The motor of our benchtop vacuum pump draws its cooling air from above, through the top of a plastic hood. Something must cover that opening so that a 12 mm test finger cannot reach the fan, while air still gets in, even with a sheet of paper lying on top.

Datum is the motor's axis at the hood's upper surface. The hood is 3 mm thick there, with a round hole 128.9 mm across at its narrowest. Three bosses, 6 mm in diameter, end 11 mm below the datum on a 71 mm radius, at 60°, 180° and 300°. They take 2.9 mm tapping screws from below. The motor's cowl, 114 mm across, stands 22.5 mm above the datum.

The pump's height limit leaves 90 mm above the hood. Mains wiring lies underneath and the bench is wet. The cover must not come off from outside. 4,000 a year.

This is a moulded dome of bars. It is flame-retardant polypropylene, because it sits over a motor and mains wiring.

The dome rises 29 mm above the hood and its bars are 3.5 mm deep, which leaves 3 mm over the cowl. It goes up through the hole from below, and three ears screw to the bosses. The ears reach beyond the hole's edge, so the guard cannot be pulled out from above.

Thirty-two ribs run down the side. At the base the circumference gives each one 12.5 mm, and the rib takes 2.9 mm. Higher up the ribs are thinner, but the gap stays under 10 mm. On top, four rings and eight spokes leave gaps of 7 to 8.5 mm. A 12 mm finger passes neither. The side gaps still admit air when paper covers the top.

All bars narrow upward, so they can be sunk in one mould half, which closes on a plain domed core.

CAD program (FreeCAD, mm):

```python
"""Fan guard."""

import math

import FreeCAD as App
import Part
from FreeCAD import Vector

GUARD_R, GUARD_H, GUARD_BEND, GUARD_BAR, GUARD_DEEP = 64, 29, 14, 2.4, 3.5
GUARD_RIBS, GUARD_SPOKES, GUARD_HUB, GUARD_RINGS, RING_PITCH = 32, 8, 10, 4, 9.25
EAR_R, EAR_ANGLES, EAR_DROP, EAR_T = 71, (60, 180, 300), 11, 3
ORIGIN, Z = Vector(0, 0, 0), Vector(0, 0, 1)


def turned(*outline):
    """A solid of revolution about Z, from (radius, z) corners."""
    points = [Vector(r, 0, z) for r, z in outline]
    return Part.Face(Part.makePolygon(points + points[:1])).revolve(ORIGIN, Z, 360)


def guard_form(inset):
    height = GUARD_H - inset + EAR_DROP + EAR_T
    form = Part.makeCone(GUARD_R - inset, GUARD_R - 1.2 - inset, height, Vector(0, 0, foot))
    rim = [e for e in form.Edges if e.BoundBox.ZMin > GUARD_H - inset - 0.01]
    return form.makeFillet(GUARD_BEND - inset, rim)


def tapered_bar(start, end, width, z, height, taper):
    """A bar along X whose sides lean in by the taper angle."""
    low = width / 2
    high = low - height * math.tan(math.radians(taper))
    points = [
        Vector(start, -low, z),
        Vector(start, low, z),
        Vector(start, high, z + height),
        Vector(start, -high, z + height),
    ]
    return Part.Face(Part.makePolygon(points + points[:1])).extrude(Vector(end - start, 0, 0))


def polar(shape, count):
    """Copies of a shape, evenly spaced about Z."""
    return [shape.rotated(ORIGIN, Z, k * 360 / count) for k in range(count)]


foot, under = -EAR_DROP - EAR_T, GUARD_H - GUARD_DEEP
ring_r = GUARD_HUB + GUARD_RINGS * RING_PITCH

# z = 0 is the hood's top
rib = tapered_bar(ring_r, ring_r + GUARD_H, GUARD_BAR + 0.5, -1, GUARD_H + 2, 0.7)
base = Part.makeCylinder(GUARD_R + 1, GUARD_H, Vector(0, 0, -1 - GUARD_H))  # base ring
guard = base.multiFuse(polar(rib, GUARD_RIBS)).removeSplitter()
guard = guard.common(guard_form(0)).cut(guard_form(GUARD_DEEP))

rings = []
for k in range(1, GUARD_RINGS + 1):
    r, half = GUARD_HUB + k * RING_PITCH, GUARD_BAR / 2
    rings.append(turned((r - half, under), (r + half, under), (r + half - 0.2, GUARD_H), (r - half + 0.2, GUARD_H)))

# hub and spokes, with a small cone rounding each corner where they meet
lean = GUARD_DEEP * math.tan(math.radians(3))
corner_x = math.sqrt(GUARD_HUB**2 - (GUARD_BAR / 2) ** 2)
corner_angle = math.degrees(math.asin(GUARD_BAR / 2 / GUARD_HUB))
corners = [Vector(corner_x, y, under) for y in (-GUARD_BAR / 2, GUARD_BAR / 2)]
center = Vector(0, 0, under)

root = Part.Face(Part.makePolygon([center] + corners + [center])).extrude(Vector(0, 0, GUARD_DEEP))
for corner in corners:
    root = root.cut(Part.makeCone(0, 2 * lean, 2 * GUARD_DEEP, corner))
spoke = tapered_bar(corner_x, ring_r, GUARD_BAR, under, GUARD_DEEP, 3)
sector = Part.makeCone(
    GUARD_HUB, GUARD_HUB - lean, GUARD_DEEP, center, Z, 360 / GUARD_SPOKES - 2 * corner_angle
).rotated(ORIGIN, Z, corner_angle)

pieces = polar(root, GUARD_SPOKES) + polar(sector, GUARD_SPOKES) + polar(spoke, GUARD_SPOKES)
spider = pieces[0].multiFuse(pieces[1:]).removeSplitter()

# ears
ear = Part.makeBox(14, 14, EAR_T, Vector(EAR_R - 2.5 - 7, -7, foot))
ear = ear.makeFillet(1.5, [e for e in ear.Edges if e.BoundBox.ZLength > EAR_T / 2])
ear = ear.cut(Part.makeCylinder(1.6, EAR_T + 2, Vector(EAR_R, 0, foot - 1)))
ears = [ear.rotated(ORIGIN, Z, a) for a in EAR_ANGLES]

result = guard.multiFuse(rings + [spider] + ears).removeSplitter()
Part.show(result)
```
